Please close the underside of the robot's base against dust and fingers. Measure from the slewing axis, x forward, heights from the stand's top.

The base has a round floor opening of 94 mm radius. A notch behind it reaches x = −113 and is 124 mm wide. The face round the opening is left as cast, 5 mm above the stand. Four corner pads fill the space where both |x| and |y| exceed 79 mm, and the foot ends at x = −118.

Seven M4 threads are ready: five on a 100 mm radius at 0°, ±60° and ±120°, and two at (−104, ±68). A motor's tail hangs 9 mm above the stand.

Nothing loads the cover but its own weight. It comes off for motor service. We need 300 a year.

The cover only has to keep dust and hands out, within 5 mm of height. A flat sheet does that, so I cut it by laser from 1 mm 5052 aluminium, with no bends. Against the cast face the bare sheet would leave fine gaps between the screws, so a bead of liquid gasket goes round the opening to keep the dust out.

Thickness is set by the gap. Sheet plus a 2.2 mm button head takes 3.2 mm, which leaves 1.8 mm above the stand. The motor's tail stays 4 mm clear on the other side.

The outline follows the opening: a 107 mm radius overlaps the round part by 13 mm, and a 148 mm wide tail runs back to x = −116. The tail overlaps the notch by 12 mm at each side but only 3 mm at the rear, because the foot ends just behind it. The sheet passes inside the corner pads with 5 mm to spare at the tail.

Seven 4.5 mm holes take the M4 screws. The rear pair holds the tail's corners down beside the notch.

CAD program (FreeCAD, mm):

```python
"""Bottom plate. Its underside is drawn at z = 0; in the robot that side lies 4 mm above the stand."""

import math
import FreeCAD as App
import Part
from FreeCAD import Vector

CLEAR = {3: 3.4, 4: 4.5, 5: 5.5, 6: 6.6}
BOTTOM_PLATE, BOTTOM_SCREWS = (1, -116, 74, 107), (200, -104, 68)  # thickness, rear edge, half width there, radius; circle, the rear pair


def polar(d, angles):
    return [(d / 2 * math.cos(math.radians(a)), d / 2 * math.sin(math.radians(a))) for a in angles]


def keyhole(start, half, centre, radius, blend):
    """A strip along X from start that blends into a round head."""
    run = math.sqrt((radius + blend) ** 2 - (half + blend) ** 2)
    x, y = centre - run * radius / (radius + blend), (half + blend) * radius / (radius + blend)
    middle = (math.pi / 2 + math.atan2(half + blend, run)) / 2
    mx, my = centre - run + blend * math.cos(middle), half + blend - blend * math.sin(middle)
    strip = Part.makePolygon([Vector(centre - run, half, 0), Vector(start, half, 0),
                              Vector(start, -half, 0), Vector(centre - run, -half, 0)])
    head = [
        Part.Arc(Vector(centre - run, -half, 0), Vector(mx, -my, 0), Vector(x, -y, 0)).toShape(),
        Part.Arc(Vector(x, -y, 0), Vector(centre + radius, 0, 0), Vector(x, y, 0)).toShape(),
        Part.Arc(Vector(x, y, 0), Vector(mx, my, 0), Vector(centre - run, half, 0)).toShape(),
    ]
    return Part.Face(Part.Wire(strip.Edges + head))


BASE_HOLES = {
    "bottom plate": polar(BOTTOM_SCREWS[0], range(-120, 121, 60)) + [(BOTTOM_SCREWS[1], s * BOTTOM_SCREWS[2]) for s in (1, -1)]}


def bottom_plate():
    thickness, rear, half, radius = BOTTOM_PLATE
    blank = keyhole(rear, half, 0, radius, 8).extrude(Vector(0, 0, thickness))
    rear_corners = [e for e in blank.Edges
                    if abs(e.CenterOfMass.x - rear) < 0.01 and abs(e.CenterOfMass.z - thickness / 2) < 0.01]
    blank = blank.makeFillet(6, rear_corners)
    holes = [Part.makeCylinder(CLEAR[4] / 2, thickness + 2, Vector(x, y, -1)) for x, y in BASE_HOLES["bottom plate"]]
    return blank.cut(holes)


result = bottom_plate()
Part.show(result)
```
